You have the lid over a cleaning robot's water tanks, which also carries its screen and stop button. y is rearward, z from the ground, in mm.

The rim is at z 499 on a soft seal. The body there has a half width of 221 and runs from y −260 to 295, a superellipse widest at y 20, exponent 2.5 in front and 4.2 behind. Underneath, a tank's grip reaches z 526 at y −80, and two strap handles reach z 514 at x ±144 to ±166, y −119 to 7. Stay below z 610.

Two hinge arms lie against it from below, with 3.9 tapping screws at x ±49 and ±75, y 246 and 262. Their axis is at y 302, z 499, and their friction holds 10 N m at any angle. Someone behind the machine uses a 10.1 inch display (body 228 × 142 and 14 deep, flange 246 × 160), an emergency stop with a 16 mm bush, and a snap-in finger pull for an 86 × 32 hole, with a flange of 94 × 40. Wet hands, daily use. 2,000 a year.

ABS, injection moulded and painted, 3.5 mm thick. With its display, stop button and pull the lid weighs about 1.3 kg. Its centre is some 230 mm from the hinge, so its weight pulls with 2.9 N m against the hinges' 10, and it stays where it is left.

The form is a shallow crown, 51 mm above the rim at its highest, over a bevelled edge. Its inside clears the tank's grip by about 17 mm, and the front ends of the strap handles by about 4. Water runs off it, except from the pull's recess, which lies lower than the skin all round and has to be wiped dry. The curve stiffens the wide skin.

The screen needs a flat, so a console of 262 × 172 mm grows out of the crown behind its top, tilted 5° toward the user, with a 230 × 146 mm opening. The stop button has its own round pad near the rear edge, with a 16.2 mm hole. The pull sits in a flat recess just behind the crown, 272 mm from the hinge. A lift there works against weight and friction together, 12.9 N m, so it takes some 47 N: one hand can do it, but it isn't light.

Eight bosses inside the rear edge take the hinge screws in cored 3.1 mm holes.

The part in FreeCAD (millimetres):

```python
"""Lid."""

import math
import FreeCAD as App
import Part
from FreeCAD import Vector

SIDES = (-1, 1)
FAR = 400  # past the robot on every side
WALL = 3.5
BODY = [(105, 256, -290, 317, 20, 3.1, 4.2, 0), (157, 254, -287, 315, 20, 3.1, 4.2, 0), (217, 251, -284, 313, 20, 3.0, 4.2, 0),
        (278, 247, -280, 311, 20, 2.9, 4.2, 0), (338, 241, -275, 308, 20, 2.8, 4.2, 0), (384, 236, -270, 305, 20, 2.72, 4.2, 0),
        (400, 233.5, -268, 303, 20, 2.68, 4.2, 0), (416, 229, -265.5, 301, 20, 2.62, 4.2, 0), (431, 224.5, -263, 298.5, 20, 2.56, 4.2, 0),
        (447, 222.5, -261.5, 297, 20, 2.53, 4.2, 0), (505, 221, -260, 295, 20, 2.5, 4.2, 0)]  # the neck has draft
LID_Z, CREASE_Z, CROWN_Z, CROWN_Y = 499, 510, 550, -25
BOSS_D, PILOT = 7.6, 3.1  # for 3.9 tapping screws
HINGE_X = 62
HINGE_PITCH = 26
HINGE_ROWS = {262: 11.5, 246: 14.5}  # y of the arms' screws: depth of their holes in the lid
HINGE_SCREW_X = [s * HINGE_X + k * HINGE_PITCH / 2 for s in SIDES for k in SIDES]
LID_BOSSES = [(x, y) for x in HINGE_SCREW_X for y in HINGE_ROWS]
PULL_PLANE = App.Placement(Vector(0, 30, 542.5), App.Rotation())
PULL, PULL_CUT = (94, 40), (86, 32)  # flush pull behind the crown
CONSOLE, CONSOLE_TILT = (262, 172), 5
CONSOLE_PLANE = App.Placement(Vector(0, 150, 539), App.Rotation(Vector(1, 0, 0), -CONSOLE_TILT))
DISPLAY_CUT = (230, 146)  # 10.1 inch panel
STOP_Y, STOP_Z, STOP_HOLE = 261, 521, 16.2


def rod(d, a, b, d_end):
    """A cone from a up to b."""
    return Part.makeCone(d / 2, d_end / 2, b[2] - a[2], Vector(*a))


def oblong(plane, w, h, r, grow=0, offset=0):
    """The outline of a rounded rectangle about the origin of a plane, or offset along its normal."""
    w, h, r = w / 2 + grow, h / 2 + grow, r + grow
    x, y = w - r, h - r
    up = Vector(0, 0, 1)
    wire = Part.Wire([
        Part.makeLine(Vector(-x, -h, 0), Vector(x, -h, 0)),
        Part.makeCircle(r, Vector(x, -y, 0), up, 270, 360),
        Part.makeLine(Vector(w, -y, 0), Vector(w, y, 0)),
        Part.makeCircle(r, Vector(x, y, 0), up, 0, 90),
        Part.makeLine(Vector(x, h, 0), Vector(-x, h, 0)),
        Part.makeCircle(r, Vector(-x, y, 0), up, 90, 180),
        Part.makeLine(Vector(-w, y, 0), Vector(-w, -y, 0)),
        Part.makeCircle(r, Vector(-x, -y, 0), up, 180, 270),
    ])
    wire.Placement = plane * App.Placement(Vector(0, 0, offset), App.Rotation())
    return wire


def ruled(*wires):
    return Part.makeLoft(list(wires), True, True)


def smooth(wires):
    return Part.makeLoft(wires, True, False, False, 8)


def level_edges(shape, z):
    """The edges that lie at a height."""
    return [e for e in shape.Edges if all(abs(p.z - z) < 0.01 for p in e.discretize(5))]


def between(rows, at, keys=None):
    """The row at a place, on curves through the given rows that never overshoot them."""
    keys = keys or [r[0] for r in rows]
    rates = [[(v - u) / (q - p) for u, v in zip(a, b)] for a, b, p, q in zip(rows, rows[1:], keys, keys[1:])]
    slopes = [rates[0], *([2 * p * q / (p + q) if p * q > 0 else 0 for p, q in zip(a, b)] for a, b in zip(rates, rates[1:])), rates[-1]]
    k = min(max(sum(key <= at for key in keys) - 1, 0), len(rows) - 2)
    h = keys[k + 1] - keys[k]
    t = (at - keys[k]) / h
    return [(1 + 2 * t) * (1 - t) ** 2 * a + t * (1 - t) ** 2 * h * p + t * t * (3 - 2 * t) * b + t * t * (t - 1) * h * q
            for a, b, p, q in zip(rows[k], rows[k + 1], slopes[k], slopes[k + 1])]


def plan_point(row, angle, inset=0.0):
    """A point of a plan section; angle 0 is the rear, 180 the front."""
    z, half, front, rear, wide, n_front, n_rear, taper = row

    def on(a):
        s, c = math.sin(math.radians(a)), math.cos(math.radians(a))
        n = n_rear if c > 0 else n_front
        r = (abs(s) ** n + abs(c) ** n) ** (-1 / n)
        return Vector(half * r * s * (1 - taper * max(-r * c, 0) ** 1.4), wide + r * c * (rear - wide if c > 0 else wide - front), z)

    way = on(angle + 1) - on(angle - 1)
    way.normalize()
    return on(angle) + Vector(way.y, -way.x, 0) * inset


def loop(point_at, count=40):
    curve = Part.BSplineCurve()
    curve.interpolate(Points=[point_at(-360 * k / count) for k in range(count)], PeriodicFlag=True,
                      Parameters=[float(k) for k in range(count + 1)])
    return Part.Wire([curve.toShape()])


def lofted(rows, inset, count):
    """A smooth solid through plan sections at even steps, or the one that lies inset inside it."""
    keys = [0]
    for a, b in zip(rows, rows[1:]):
        keys.append(keys[-1] + math.hypot(b[0] - a[0], (abs(b[1] - a[1]) + abs(b[2] - a[2])) / 2))
    wires = []
    for k in range(count):
        s = keys[-1] * k / (count - 1)
        a, row, b = (between(rows, s + d, keys) for d in (-2, 0, 2))
        lean = math.atan2((a[1] - b[1] + b[2] - a[2]) / 2, b[0] - a[0])

        def point_at(angle):
            up, inward = plan_point(b, angle) - plan_point(a, angle), plan_point(row, angle, 1) - plan_point(row, angle)
            here = math.atan2(up.dot(inward), up.z)
            return plan_point([row[0] - inset * math.sin(lean), *row[1:]], angle, inset * (1 - math.sin(lean) * math.sin(here)) / math.cos(here))

        wires.append(loop(point_at))
    return smooth(wires)


def dome(inset):
    """The lid: a crown over a bevelled rim, with the display's console and the stop button's pad behind it."""
    _, half, front, rear, wide, n_front, n_rear, _ = between(BODY, LID_Z)
    rim = [(LID_Z + dz, half - d, front + d, rear - d, wide, n_front, n_rear, 0) for dz, d in ((-8, -1.5), (0, 0), (5, 3.5), (11, 10), (32, 34), (56, 61))]
    crown = [(CROWN_Z - (CROWN_Z - CREASE_Z) * (f * f - 0.0025) - inset, (half - 10) * f, CROWN_Y + (front + 10 - CROWN_Y) * f, CROWN_Y + (rear - 10 - CROWN_Y) * f * (0.65 + 0.35 * f),
              CROWN_Y + (wide - CROWN_Y) * f * f, 2 + (n_front - 2) * f, 2 + (n_rear - 2) * f, 0) for f in (1.2 - 1.15 * k / 11 for k in range(12))]
    console = ruled(*(oblong(CONSOLE_PLANE, *CONSOLE, 16, grow - inset, -inset - d) for d, grow in ((30, 6), (2, 0.5), (0, -1.5))))
    pad = rod(40 - 2 * inset, (0, STOP_Y, LID_Z + 3), (0, STOP_Y, STOP_Z - inset), 32 - 2 * inset)
    recess = ruled(*(oblong(PULL_PLANE, *PULL, 8, 1.5 + 0.8 * inset + d / 4, d - inset) for d in (0, 14)))
    top = smooth([loop(lambda angle: plan_point(r, angle + 180 * bool(inset))) for r in crown])
    return lofted(rim, inset, 20).common(top).fuse([console, pad]).cut(recess).Solids[0]


def rounded_dome(inset):
    """The lid's outside or inside, with the corners rounded that are hollow in the lid."""
    body = dome(inset)
    crown = max((f for f in body.Faces if isinstance(f.Surface, Part.BSplineSurface)), key=lambda f: f.Area)
    if inset:  # round the pull's recess, and under the stop button
        rim = [e for e in crown.Edges if 0 < e.CenterOfMass.y < PULL_PLANE.Base.y + 30 and e.CenterOfMass.z > 530]
        return body.makeFillet(WALL / 2, rim + level_edges(body, STOP_Z - inset))
    roots = [e for e in crown.Edges if (p := e.CenterOfMass).y > PULL_PLANE.Base.y + 30 and p.z > CREASE_Z + 1 and abs(p.x) > 1]  # of console and pad
    return body.makeFillet(WALL / 2, roots + level_edges(body, PULL_PLANE.Base.z))


lid = rounded_dome(0).common(Part.makeBox(2 * FAR, 2 * FAR, 600 - LID_Z, Vector(-FAR, -FAR, LID_Z)))
lid = lid.cut(rounded_dome(WALL).cut([rod(BOSS_D, (x, y, LID_Z - 1), (x, y, LID_Z + 30), BOSS_D + 0.7) for x, y in LID_BOSSES]))
lid = lid.cut([rod(PILOT, (x, y, LID_Z - 1), (x, y, LID_Z + HINGE_ROWS[y]), PILOT - 0.25) for x, y in LID_BOSSES])
display = App.Placement(CONSOLE_PLANE.Base, App.Rotation())
lid = lid.cut(Part.Face(oblong(display, *DISPLAY_CUT, 4, offset=-25)).extrude(Vector(0, 0, 50)))
lid = lid.cut(Part.Face(oblong(PULL_PLANE, *PULL_CUT, 4)).extrude(Vector(0, 0, -WALL)))
lid = lid.cut(Part.makeCylinder(STOP_HOLE / 2, 4 * WALL, Vector(0, STOP_Y, STOP_Z - 2 * WALL)))

result = lid
Part.show(result)
```
